- The fixed half of a sprinkler head's rotary joint; it screws into the supply.
- Datum: the rim of a 1/2-14 NPT female socket, z up.
- A spindle 12.35 mm in diameter turns in it.
- Below, a washer of 17.4 x 12.6 mm is pressed up against it at z -13.5, with up to 124 N at 4.1 bar. It seals and brakes there.
- Above, a coil spring, 15.1 mm outside and 8 mm long as fitted, pushes a 15.2 mm washer whose underside is at z 12.5. The turning body starts at z 14.
- Two wire stops grip it from outside, one above the other. Each has a 17.6 mm bore, is 4.5 mm high, and slides round by hand.
- Must tighten with a spanner. Constantly wet.
- 100,000 a year.

Thread, bearing bore and seal face must run true to each other, so all three are cut in one chucking. Brass hexagon bar, 22.2 mm across flats, supplies the spanner's grip without milling.

The hexagon is 3.5 mm high and starts 0.5 mm above the rim, so the taper wedges before the hexagon can seat. A relief under it lets the threading tool run out.

The bore is 12.5 mm, 0.15 mm over the spindle. The lower end is a flat ring, 17.7 mm across, and carries the whole washer.

Above the hexagon a plain 17.6 mm neck, 9.6 mm long, takes both stops (9.0 mm). Inside it a 15.5 mm pocket goes down to z 4.5 for the spring, leaving a 1.05 mm wall. A chamfer at its mouth leads the upper washer in.

The model, in FreeCAD:

```python
"""Bearing sleeve."""

import math

import FreeCAD as App
import Part
from FreeCAD import Vector

PIPE_D = 21.3
PIPE_TIP_D = 20.7
PIPE_TAPER = 1 / 16
PIPE_ENTRY = 13.5
SLEEVE_AF = 22.225
SLEEVE_CORNERS = 25.2
SLEEVE_HEX = 4
SLEEVE_NECK = 17.6
SLEEVE_TOP = 13.6
HEX_GAP, PIPE_LEAD, PIPE_RELIEF = 0.5, 2.5, (PIPE_D, 18.4, 1.5)  # the taped 1/2-14 NPT taper seals before the hexagon seats
SLEEVE_BOTTOM, SLEEVE_BORE, POCKET_D, POCKET_Z, POCKET_LEAD_D = -PIPE_ENTRY, 12.5, 15.5, 4.5, 16.3
SLEEVE_NIPPLE = [(PIPE_TIP_D / 2 - 1.5, SLEEVE_BOTTOM), ((PIPE_TIP_D + PIPE_LEAD * PIPE_TAPER) / 2, SLEEVE_BOTTOM + PIPE_LEAD),
                 (PIPE_D / 2, SLEEVE_BOTTOM + (PIPE_D - PIPE_TIP_D) / PIPE_TAPER),
                 (PIPE_RELIEF[0] / 2, HEX_GAP - PIPE_RELIEF[2]), (PIPE_RELIEF[1] / 2, HEX_GAP - PIPE_RELIEF[2]),
                 (PIPE_RELIEF[1] / 2, HEX_GAP),
                 (SLEEVE_AF / 2 - 0.1, HEX_GAP), (SLEEVE_CORNERS / 2, HEX_GAP + 0.4)]
SLEEVE_CROWN = [(SLEEVE_CORNERS / 2, SLEEVE_HEX - 0.7), (SLEEVE_AF / 2 - 0.3, SLEEVE_HEX), (SLEEVE_NECK / 2, SLEEVE_HEX),
                (SLEEVE_NECK / 2, SLEEVE_TOP - 0.3), (SLEEVE_NECK / 2 - 0.3, SLEEVE_TOP)]
SLEEVE_HOLLOW = [(SLEEVE_BORE / 2, SLEEVE_BOTTOM), (SLEEVE_BORE / 2, POCKET_Z), (POCKET_D / 2, POCKET_Z),
                 (POCKET_D / 2, SLEEVE_TOP - (POCKET_LEAD_D - POCKET_D) / 2), (POCKET_LEAD_D / 2, SLEEVE_TOP)]


def turned(profile):
    """A round body about z, closed square to the axis at both ends."""
    ends = [(0, profile[-1][1]), (0, profile[0][1])]
    points = [Vector(0, r, z) for r, z in [*profile, *ends, profile[0]]]
    return Part.Face(Part.makePolygon(points)).revolve(Vector(0, 0, 0), Vector(0, 0, 1), 360)


corner = SLEEVE_AF / 2 / math.cos(math.pi / 6)
hexagon = Part.makePolygon([
    Vector(corner * math.cos(i * math.pi / 3), corner * math.sin(i * math.pi / 3), -SLEEVE_TOP)
    for i in (0, 1, 2, 3, 4, 5, 0)
])
sleeve = Part.Face(hexagon).extrude(Vector(0, 0, 2 * SLEEVE_TOP))
sleeve = sleeve.common(turned(SLEEVE_NIPPLE + SLEEVE_CROWN))
sleeve = sleeve.cut(turned(SLEEVE_HOLLOW))

result = sleeve
Part.show(result)
```
